- Raises the sill of a litter drum's entrance so that litter isn't kicked out. Cats step on it: 40 N from a forepaw, at worst on its inner edge.
- Datum: drum centre, Y along the axis toward the entrance, Z up; angles from +X toward +Z.
- It lies on the inside of the entrance wall, a 2° cone at y = 195 at radius 132.5. The hole in the wall has a radius of 125.4 mm.
- Below it: a soft pad's brim, top at z = -126.5. Full litter reaches z = -152.
- Sill top no higher than z = -79.
- Holes in the entrance wall for fixing from outside: radius 132.5, at 240° and 300°. They are 3.2 mm across, in a wall 2.3 mm thick, for thread-forming screws 2.9 x 9.5.
- It must go in through the entrance. Damp, washed with the drum. One per drum, 30,000 a year.

The sill should hold litter back without making the step too high. I set its top at z = -94, which is 58 mm above the full bed and 15 mm under the limit.

The guard is an ABS moulding, 2.2 mm thick, that follows the wall's cone and stands on the pad's brim. From its top a lip runs 18 mm inward over a width of 150 mm. It turns litter back and gives the paw a flat to stand on. With 40 N on the edge, spread over 40 mm, the plate under the lip sees 40 × 19 = 760 N mm on a section 2.2 mm thick, or about 24 MPa. That is still to be confirmed by test.

Two bosses under the lip take the screws from outside, so no screw head lies in the cat's chamber. The lip's inner corners have a 10 mm radius.

CAD program (CadQuery, mm):

```python
"""Litter guard. Lies inside the entrance wall, on the pad's brim, and raises the sill to the threshold."""

from math import cos, radians, sin, tan
import cadquery as cq

DRUM_R = 239
DRUM_ARCS = ((950, 5), (260, 22), (62, 88))  # the end walls run on as 2 degree cones, for draft
END_Y = 197  # outside of the end wall, at a radius of about 140
WALL = 2.3
THIN = 2.2  # wall of the pieces inside
DRAFT = 0.6
FAR = 260  # beyond the drum
PILOT = 2.3
BOSS_D = 6.4
PILOT_DEPTH = 8.5
THRESHOLD = 145
TIE_R = 132.5  # circle of the guard's screws
GUARD_ANGLES, GUARD_R, GUARD_LIP, GUARD_LIP_W = (240, 300), 141, 18, 150
GUARD_Z, GUARD_BOSS_H = THRESHOLD - DRUM_R, 10
PAD_TOP = -126.5


def polar(r, angle):
    return r * cos(radians(angle)), r * sin(radians(angle))


def profile(radius, arcs, inset):
    """Points (y, r) on a run of tangent arcs, from the crown to the start of the end wall."""
    y, r, start, points = 0, radius - inset, 0, [(0, radius - inset)]
    for size, end in arcs:
        size -= inset
        for slope in (start + (end - start) * k / 6 for k in range(1, 7)):
            points.append((y + polar(size, slope)[1] - polar(size, start)[1], r + polar(size, slope)[0] - polar(size, start)[0]))
        (y, r), start = points[-1], end
    return points


def end_wall(r, inset=0):
    """How far from the middle the drum's conical end lies at this radius."""
    y, corner = profile(DRUM_R, DRUM_ARCS, inset)[-1]
    return y + (corner - r) / tan(radians(DRUM_ARCS[-1][1]))


def barrel(inset=0):
    """The drum's solid body, so far inside its skin."""
    points, slope = profile(DRUM_R, DRUM_ARCS, inset), DRUM_ARCS[-1][1]
    tip = points[-1][0] + points[-1][1] / tan(radians(slope))
    along, down = polar(1, slope)
    return (
        cq.Workplane(cq.Plane(origin=(0, 0, 0), xDir=(0, 1, 0), normal=(-1, 0, 0)))
        .spline([(-y, r) for y, r in points[:0:-1]] + points, tangents=[(along, down), (along, -down)], scale=False)
        .lineTo(tip, 0)
        .lineTo(-tip, 0)
        .close()
        .revolve(360, (0, 0, 0), (1, 0, 0))
    )


def peg(d, length, draft=DRAFT):
    """A round boss that is d across on z = 0 and widens down to -length."""
    return cq.Solid.makeCone(d / 2 + length * tan(radians(draft)), d / 2, length, cq.Vector(0, 0, -length))


def pilot_hole(d=PILOT, depth=PILOT_DEPTH):
    """The cored hole for a thread-forming screw, up from z = 0, with its lead-in."""
    core = cq.Solid.makeCone(d / 2, d / 2 - depth * tan(radians(DRAFT)), depth)
    lead_in = cq.Solid.makeCone(d / 2 + 0.4, d / 2 - 0.1, 0.5)
    return core.fuse(lead_in)


inner = end_wall(-GUARD_Z, WALL + THIN)
band = (
    cq.Workplane("XZ", origin=(0, END_Y + 5, (GUARD_Z + PAD_TOP) / 2))
    .rect(2 * FAR, GUARD_Z - PAD_TOP)
    .extrude(20)
)
guard = (
    cq.Workplane("XZ", origin=(0, END_Y + 5, 0))
    .circle(GUARD_R)
    .extrude(20)
    .intersect(band)
    .edges("|Y and >Z")
    .fillet(6)
    .intersect(barrel(WALL))
    .cut(barrel(WALL + THIN))
)

# Lip that turns litter back, and on which the cat steps
lip_h = GUARD_LIP + 1
spread = 2 * lip_h * tan(radians(DRAFT))
lip = (
    cq.Workplane("XZ", origin=(0, inner - GUARD_LIP, GUARD_Z - 1.6))
    .rect(GUARD_LIP_W, THIN)
    .workplane(offset=-lip_h)
    .rect(GUARD_LIP_W + spread, THIN + spread)
    .loft(ruled=True)
)
guard = guard.union(lip).edges("|Z and <Y").fillet(10)

# Bosses under the lip, for screws from outside
screws = [polar(TIE_R, a) for a in GUARD_ANGLES]
wall_y = end_wall(TIE_R, WALL)
boss, hole = peg(BOSS_D, GUARD_BOSS_H - 1), pilot_hole()
bosses = (
    cq.Workplane("XZ", origin=(0, wall_y - GUARD_BOSS_H, 0))
    .pushPoints(screws)
    .eachpoint(lambda loc: boss.moved(loc), True)
)
holes = (
    cq.Workplane("XZ", origin=(0, wall_y + 0.1, 0))
    .pushPoints(screws)
    .eachpoint(lambda loc: hole.moved(loc), True)
)
guard = guard.union(bosses).cut(holes)

result = guard
```
